Rear half of the housing of a 230 V, 63 A rail-mounted protector. Datum: rail centre, y up toward the input end, z from the back.

- Rail: 35 mm wide, lips 1 mm thick, front face at z = 5. Hook the lower lip rigidly.
- Upper lip: a sliding catch, 14 mm wide and 16.4 over its flanges (z 2.6 to 4.9), with 2.7 mm stroke. Its spring, 3.5 mm across at z = 3.1, rests at y = 28.3. Two sprung barbs on its sides, 15.8 mm across and at y 25 to 27, keep it in.
- Four copper tongues, 6.6 mm wide, at x = ±11, undersides at z = 27.8, ending at y = ±39.5.
- Round each tongue, a steel cage 10.2 mm wide, y 29.5 to 39.5. It slides 6.7 mm in z, opens down to z = 19.4 (13.9 at its outer end) and must not turn at 2.5 N·m.
- Wires up to 6.4 mm enter at z = 24.4.
- Inside, from z = 6.5: a relay (x 0.9 to 15.9, y -27.5 to 11.5, with a stop pad that reaches y = 12 at z 27 to 31) and a board on edge (x -2.6 to -1, y ±27.3).
- Cover: meets at z = 31, outline 85 x 37, ceiling over the terminals at z = 48. Two 2.9 mm tapping screws at (0, ±35) reach z = 21.5.
- At least 5 mm of surface path through the seam; flame retardant.
- 200,000 a year.

The part insulates live metal, grips a rail and locates four terminals, so it is injection moulded in flame-retardant polycarbonate with 2 mm side and end walls, a 1.5 mm floor and 0.5 degrees of draft.

The rail recess is 35.4 mm wide and 5 deep. Two teeth, each 5 mm wide, reach 2.4 mm under the lower lip. Their slot is 1.1 mm at the root and opens toward the tip, so the unit can be tilted on. Lips over two grooves hold the catch, with a gap where it enters, and a post carries its spring. Mould slides form the teeth, the grooves and the 7 x 7 mm wire entries.

Cross walls at y = ±28.5 have 6.9 mm notches that seat the tongues. Fins beside each cage stop it turning, and a rib at z = 19.4 ends its opening.

A lip 1 mm thick and 4.6 high lengthens the path through the seam. Bosses with 2.4 mm pilots take the screws, ribs on the floor locate board and relay, and the feet are cored out to keep the walls even.

The part in build123d (millimetres):

```python
"""Base."""

from math import radians, tan
from build123d import *

HEIGHT = 85
WIDTH = 37
SEAM = 31
END_W, STEP_Y = 36.6, 26  # the terminal ends are a little narrower
NOTCH_W, NOTCH_D = 7, 0.8
TAPER_L, TAPER_D = 13, 1.8
END_R = 1.2
WALL, BASE_WALL, DRAFT, PLAY = 1.5, 2, 0.5, 0.2
LIP_W, LIP_H = 1, 4.6  # the lip keeps 6.3 of creepage between live metal and the outside
CROSS_Y = 28.5
FIN_X, FIN_T, FIN_TOP = 5, 1.7, 47
CASE_SEAT = 46.5
CASE_L = 25
CASE_PILOT = 2.4
BOSS_D = 6.2
PILOT_FLOOR = CASE_SEAT - CASE_L - 2
END, SLOPE = HEIGHT / 2, tan(radians(DRAFT))
RAIL_HALF, RAIL_DEPTH, RAIL_SLOT = 17.7, 5, 1.1
TOOTH_X, TOOTH_W, TOOTH_L = 10, 5, 2.4
SLIDER_W = 14
SLIDER_TRAVEL = 2.7
FLANGE = 1.2
FLANGE_Z = 2.6
BARB_Y = 25
BARB_L = 2
LATCH_D = 3.5
LATCH_Z = 3.1
POST_Y, POST_W, POST_T = 28.3, 6, 1.8
POCKET_Y, POCKET_L, POCKET_W, POCKET_PITCH, SIDE_POCKET_X, SIDE_POCKET_W = 29, 19.6, 10.2, 11.3, 13.4, 6
FLOOR = RAIL_DEPTH + WALL
BOARD_T = 1.6
POWER_BOARD_X, POWER_BOARD_L = -1, 54.6
GUIDES = [(POWER_BOARD_X + (s - 0.5) * BOARD_T, t * POWER_BOARD_L / 2) for s in (-1, 1) for t in (-1, 1)]
TERM_X = 11
TERM_Y = 35
CAGE_T = 1.52
CAGE_W = 7.2
MOUTH = 6.9
CAGE_BACK = 5.5
CAGE_FRONT = 4.5
ENTRY_W = 7
BAR_T = 2.28
TONGUE_W = 6.6
CASE_SCREWS = [(0, TERM_Y), (0, -TERM_Y)]
TONGUE_TIP = TERM_Y + CAGE_FRONT
RELAY_X = 8.4
RELAY_Y = -8
RELAY_L = 37
RELAY_H = 13
RELAY_WALL = 1
BLADE_Z = 31
LEAF_T = 0.3
PACK_T = 3 * LEAF_T
BAR_TOP = BLADE_Z - PACK_T
BAR_Z = BAR_TOP - BAR_T
UP = (Align.CENTER, Align.CENTER, Align.MIN)
CUT = Mode.SUBTRACT


def drafted(sketch, height, mode=Mode.ADD):
    """Extrudes a level sketch up or down, narrowing by the mould's draft."""
    with BuildPart(mode=Mode.PRIVATE) as prisms:
        extrude(sketch, height, dir=(0, 0, 1))
    root = Plane(sketch.faces()[0].center(), z_dir=(0, 0, height))
    add([s.draft([f for f in s.faces() if abs(f.normal_at().Z) < 0.5], root, DRAFT) for s in prisms.solids()], mode=mode)


def rib(places, w, l, start, end, r=0, mode=Mode.ADD):
    """Moulded blocks or pockets, w x l at z = start, drafted toward z = end."""
    with BuildSketch(Plane.XY.offset(start), mode=Mode.PRIVATE) as foot:
        with Locations(*places):
            RectangleRounded(w, l, r) if r else Rectangle(w, l)
    drafted(foot.sketch, end - start, mode)


def boss(places, d, start, end, mode=Mode.ADD):
    """Moulded bosses or holes, d across at z = start, drafted toward z = end."""
    length = abs(end - start)
    with Locations(*[Location((x, y, start), (180 * (end < start), 0, 0)) for x, y in places]):
        Cone(d / 2, d / 2 - length * SLOPE, length, align=UP, mode=mode)


def corners(x, y):
    return [(s * x, t * y) for s in (-1, 1) for t in (-1, 1)]


def plan(inset=0):
    """The housing's outline at the seam."""
    with BuildSketch(Plane.XY.offset(SEAM), mode=Mode.PRIVATE) as outline:
        Polygon((0, 0), (WIDTH / 2, 0), (WIDTH / 2, STEP_Y - 0.5), (END_W / 2, STEP_Y + 0.5), (END_W / 2, END), (NOTCH_W / 2, END),
                (NOTCH_W / 2 - NOTCH_D, END - NOTCH_D), (0, END - NOTCH_D), align=None)
        mirror(about=Plane.YZ)
        mirror(about=Plane.XZ)
        if inset:
            offset(amount=-inset, kind=Kind.INTERSECTION)
        fillet([v for v in outline.vertices() if abs(v.X) > TERM_X and abs(v.Y) > TERM_Y], 0.5)
    return outline.sketch


def tub(inset, floor):
    """The base's outside, or its room: drafted from the seam, with the ends drawn in toward the back."""
    with BuildPart(mode=Mode.PRIVATE) as part:
        drafted(plan(inset), floor - SEAM)
        with BuildSketch(Plane.YZ):
            y = END - inset - (SEAM - TAPER_L) * SLOPE
            Polygon((y - TAPER_D, 0), (y + TAPER_D, 0), (y + TAPER_D, 2 * TAPER_L), align=None)
            mirror(about=Plane.YZ)
        extrude(amount=WIDTH, both=True, mode=CUT)
    return part.part


def slider_grooves():
    """The two grooves under the lips; they widen toward the input end."""
    length = END - RAIL_HALF + 0.5
    grow = length * SLOPE
    with BuildPart(mode=Mode.PRIVATE) as part:
        with BuildSketch(Plane.XZ.offset(-END)):
            with Locations((SLIDER_W / 2 + FLANGE + PLAY + grow, FLANGE_Z - 0.1 - grow)):
                Rectangle(4.5, RAIL_DEPTH - FLANGE_Z + 0.1 + 2 * grow, align=(Align.MAX, Align.MIN))
            mirror(about=Plane.YZ)
        extrude(amount=length, taper=DRAFT)
    return part.part


def wire_entries(length=0):
    """The two windows at the input end, drafted from outside; length is how far they stand out of the wall."""
    with BuildPart(mode=Mode.PRIVATE) as part:
        with BuildSketch(Plane.XZ.offset(-END)) as windows, Locations((0, BAR_Z - MOUTH / 2)), GridLocations(2 * TERM_X, 0, 2, 1):
            RectangleRounded(ENTRY_W, MOUTH + 0.1, 1)
        extrude(amount=END - TONGUE_TIP, taper=DRAFT)
        if length:
            extrude(windows.sketch, -length)
    return part.part


with BuildPart() as base:
    add(tub(0, 0))
    fillet([e for e in base.edges().group_by(Axis.Z)[0] if abs(e.center().Y) > TONGUE_TIP], END_R)
    add(tub(BASE_WALL, FLOOR), mode=CUT)
    drafted(plan(BASE_WALL - LIP_W) - plan(BASE_WALL), LIP_H)
    # Terminal pockets with seats for the tongues, guides and stops for the cages; wire entries; screw bosses
    rib([(0, CROSS_Y), (0, -CROSS_Y)], END_W - WALL, FIN_T, FLOOR, SEAM)
    rib(corners(TERM_X, CROSS_Y), TONGUE_W + 0.3, 3, SEAM, BAR_Z, mode=CUT)
    rib(corners(FIN_X, TERM_Y), FIN_T, 2 * CAGE_BACK + 1.6, FLOOR, SEAM)
    rib(corners(FIN_X, TERM_Y - 0.2), FIN_T - 2 * (SEAM - FLOOR) * SLOPE, 2 * CAGE_FRONT + 0.6, SEAM, FIN_TOP)
    rib([p for s in (-1, 1) for p in corners(TERM_X + s * (CAGE_W / 2 + 1.2), TONGUE_TIP + 1.1)], 2, 1.6, FLOOR, SEAM - 1)
    rib(corners(TERM_X, TERM_Y - 2.5), WALL, 8, FLOOR, BAR_Z - MOUTH - CAGE_T)
    add([Rot(0, 0, turn) * wire_entries() for turn in (0, 180)], mode=CUT)
    boss(CASE_SCREWS, BOSS_D, FLOOR, SEAM)
    boss(CASE_SCREWS, CASE_PILOT, SEAM, PILOT_FLOOR, CUT)
    boss(CASE_SCREWS, BOSS_D / 2, 0, PILOT_FLOOR - WALL, CUT)
    # Guides of the power board and stops of the relay
    rib(GUIDES, 1.4, 2.4, FLOOR, SEAM - 4)
    rib([(WIDTH / 2 - 2.7, RELAY_Y + RELAY_L / 2 + RELAY_WALL + 1.6)], 3.2, 2.4, FLOOR, SEAM)
    rib([(RELAY_X - RELAY_H / 2 - RELAY_WALL - 0.6, RELAY_Y)], 1, 30, FLOOR, FLOOR + 1.5)
    # Rail recess and fixed teeth
    rib([(0, 0)], WIDTH + 2, 2 * (RAIL_HALF + RAIL_DEPTH * SLOPE), 0, RAIL_DEPTH, mode=CUT)
    with BuildSketch(*[Plane.YZ.offset(x) for x in (-TOOTH_X, TOOTH_X)]):
        with Locations((-RAIL_HALF, 0)):
            grip = RAIL_DEPTH - RAIL_SLOT
            Polygon((-0.5, 0), (TOOTH_L, 1.4), (TOOTH_L, 2.1), (TOOTH_L / 2, grip - 0.4), (0, grip), (-0.5, grip), align=None)
    extrude(amount=TOOTH_W / 2, both=True)
    # Channel of the slider, a gap in its lips for the barbs, and the post of the spring
    rib([(0, (RAIL_HALF + END) / 2)], SLIDER_W + 2 * PLAY, END - RAIL_HALF + 2, 0, RAIL_DEPTH, mode=CUT)
    add(slider_grooves(), mode=CUT)
    gap = BARB_L + SLIDER_TRAVEL + PLAY
    rib([(0, BARB_Y + gap / 2)], SLIDER_W + 2 * FLANGE + 1, gap, 0, RAIL_DEPTH, mode=CUT)
    rib([(0, POST_Y + POST_T / 2)], POST_W, POST_T, RAIL_DEPTH, LATCH_Z - LATCH_D / 2 + PLAY)
    # The feet are cored out from the back
    rib([(s * SIDE_POCKET_X, POCKET_Y) for s in (-1, 1)], SIDE_POCKET_W, POCKET_L, 0, RAIL_DEPTH, 0.8, CUT)
    rib([(i * POCKET_PITCH, -POCKET_Y) for i in (-1, 0, 1)], POCKET_W, POCKET_L, 0, RAIL_DEPTH, 0.8, CUT)

result = base.part
```
